When a robot's lower arm swings past its limit, this part hits a soft stopper on the turret and ends the movement. The stopper is meant to be crushed; this part and the arm are to survive.

- Arm: cast aluminium, with a 25 mm reamed hole, 64 mm deep, square to its joint face. That face is the datum.
- Stopper: 18.5 mm across, its centre line 16 mm out from the face. It expects a round surface 30 mm across, centred on the hole.
- Room: a rib of the turret passes 32 mm from the face.
- Load across the hole's axis: 18 kN at the drive's peak, up to 56 kN while the stopper is crushed.
- Outdoor-grade protection isn't needed, but the exposed end must not rust.
- 1,500 a year.

The load is a short, hard bending blow. At the arm's face it makes 56 kN × 16 mm = 900 N·m, and it still grows inside the hole, to about 1,250 N·m at a depth of 14 mm, before the aluminium has taken it up. A 25 mm shank has a section modulus of about 1,540 mm³, so it sees 810 MPa. Mild steel would bend. 42CrMo4 of this size, quenched and tempered as usual, is only sure to bear 750 MPa, so its skin could yield. The bar must be ordered quenched and tempered to a yield strength of at least 900 MPa.

The piece is a plain stepped pin, turned from bar. The shank is 25.05 mm, a press fit of 0.05 mm, and 62 mm long, which leaves 2 mm of air at the hole's floor. Its length spreads the load in the softer aluminium: about 65 MPa at the hole's mouth under 18 kN. At 56 kN it is about 200 MPa, which is still to be tested.

The 30 mm head sits with its shoulder on the arm, so it can't be driven in further. It is 28 mm long, covers the stopper's full width and clears the rib by 4 mm. Only the head is painted.

CAD program (FreeCAD, mm):

```python
"""J2 striker."""

import FreeCAD as App
import Part
from FreeCAD import Vector

LEAD_IN = 0.5
TIGHT = 0.01  # a unit of interference; the shank's press fit takes five
J2_STRIKER_D, J2_STRIKER_WIDTH = 30, 28
J2_STRIKER_HOLE_D, J2_STRIKER_HOLE_DEPTH = 25, 64
J2_STRIKER_SHANK = J2_STRIKER_HOLE_D + 5 * TIGHT
J2_STRIKER_BOTTOM = 2 - J2_STRIKER_HOLE_DEPTH

# The half section (diameter, z) with a lead-in at each square outer corner
J2_STRIKER_SECTION = [
    (0, J2_STRIKER_BOTTOM),
    (J2_STRIKER_SHANK - 2 * LEAD_IN, J2_STRIKER_BOTTOM),
    (J2_STRIKER_SHANK, J2_STRIKER_BOTTOM + LEAD_IN),
    (J2_STRIKER_SHANK, 0),
    (J2_STRIKER_D - 2 * LEAD_IN, 0),
    (J2_STRIKER_D, LEAD_IN),
    (J2_STRIKER_D, J2_STRIKER_WIDTH - LEAD_IN),
    (J2_STRIKER_D - 2 * LEAD_IN, J2_STRIKER_WIDTH),
    (0, J2_STRIKER_WIDTH),
]


def turned(profile):
    """Revolves a half section about z."""
    points = [Vector(d / 2, 0, z) for d, z in profile]
    face = Part.Face(Part.makePolygon(points + points[:1]))
    return face.revolve(Vector(0, 0, 0), Vector(0, 0, 1), 360)


result = turned(J2_STRIKER_SECTION)
Part.show(result)
```
